Stiffener for the front strip of a mower's roof. The strip is flat 3 mm steel, and a service lid hinges on its rear edge.

Datum: the roof's upper face, on the middle line, measured forward from the lid's hinge axis.

- The roof plate ends 183 mm forward of the axis.
- Vent slots begin 48 mm to each side of the middle.
- The open lid needs the first 6 mm forward of the axis.
- A ridge on the lid continues the same line: about 64 mm wide on top, 12 mm above the roof's face.
- The lid's friction hinges put up to 12 N m into the strip.
- Branches brush over the roof, and it is hosed down.
- 250 needed each year.

A flat 3 mm strip bends easily under the hinges, and the vents leave only the middle for a stiffener. I fold a low hat section from 2 mm DC01, a mild sheet that takes tight bends, and weld its feet to the roof.

It is 12 mm high and about 83 mm wide at the foot, which keeps some 6 mm from the vents. Together with the plate below, its second moment of area is about 14,000 mm⁴, where the bare plate over that width has 190.

The flat top matches the lid's ridge in height and width. The sides lean at about 48°, so branches slide over, and the section needs only two open bends. At 172 mm long it starts 8 mm ahead of the hinge axis and stops just short of the roof's front edge. Both ends stay open to let water out.

The model, in build123d:

```python
"""Roof spine. x runs aft from its front end, 180 mm ahead of the lid's hinge axis; z = 0 is the roof's upper face."""

import math
from functools import cache
from build123d import *

SKIN = 2
ROOF_SPINE = (40, 10)
LID_AXIS = (186, 6)


def line(points, closed=False):
    """A line through corners (u, v), or (u, v, radius) where they are rounded."""
    spots, turns = [Vector(*p[:2]) for p in points], []
    for k, (corner, p) in enumerate(zip(spots, points)):
        if len(p) < 3 or not p[2]:
            turns.append([corner])
            continue
        back, on = (spots[k - 1] - corner).normalized(), (spots[(k + 1) % len(spots)] - corner).normalized()
        half = math.radians(back.get_angle(on)) / 2
        reach, sag = p[2] / math.tan(half), p[2] / math.sin(half) - p[2]
        turns.append([corner + back * reach, corner + (back + on).normalized() * sag, corner + on * reach])
    edges = []
    for k, turn in enumerate(turns):
        following = turns[(k + 1) % len(turns)][0]
        if len(turn) == 3:
            edges.append(Edge.make_three_point_arc(*turn))
        if (closed or k + 1 < len(turns)) and (following - turn[-1]).length > 1e-6:
            edges.append(Edge.make_line(turn[-1], following))
    return Wire(edges)


def shape(points):
    """The face inside such a line."""
    face = Face(line(points, closed=True))
    return face if face.normal_at().Z > 0 else -face


def strip(points, thickness, radius):
    """The section of a bent sheet: points lie on one face, the metal to their left. A third figure is that bend's own inside radius."""
    spots, near, far = [Vector(*p[:2]) for p in points], [], []
    ways = [(b - a).normalized() for a, b in zip(spots, spots[1:])]
    for k, (spot, p) in enumerate(zip(spots, points)):
        before, after = ways[max(k - 1, 0)], ways[min(k, len(ways) - 1)]
        across = spot + Vector(0, 0, 1).cross(before + after) * (thickness / (1 + before.dot(after)))
        inside, turn = p[2] if len(p) > 2 else radius, before.cross(after).Z
        radii = (0, 0) if abs(turn) < 1e-9 else (inside + thickness, inside)[:: 1 if turn > 0 else -1]
        near.append((spot.X, spot.Y, radii[0]))
        far.append((across.X, across.Y, radii[1]))
    return shape(near + far[::-1])


def end_view(x):
    """A sketch plane in (y, z); extrusions from it run aft."""
    return Plane.YZ.offset(x)


def spine(half, height, length):
    """A low hat section that stiffens a flat top."""
    with BuildPart() as hat:
        with BuildSketch(end_view(0)):
            add(strip([(-half, 0), (9 - half, height - SKIN), (half - 9, height - SKIN), (half, 0)], SKIN, 2))
        extrude(amount=length)
    return hat.part


@cache
def make_roof_spine():
    return spine(ROOF_SPINE[0], ROOF_SPINE[1] + SKIN, LID_AXIS[0] - 14)


result = make_roof_spine()
```
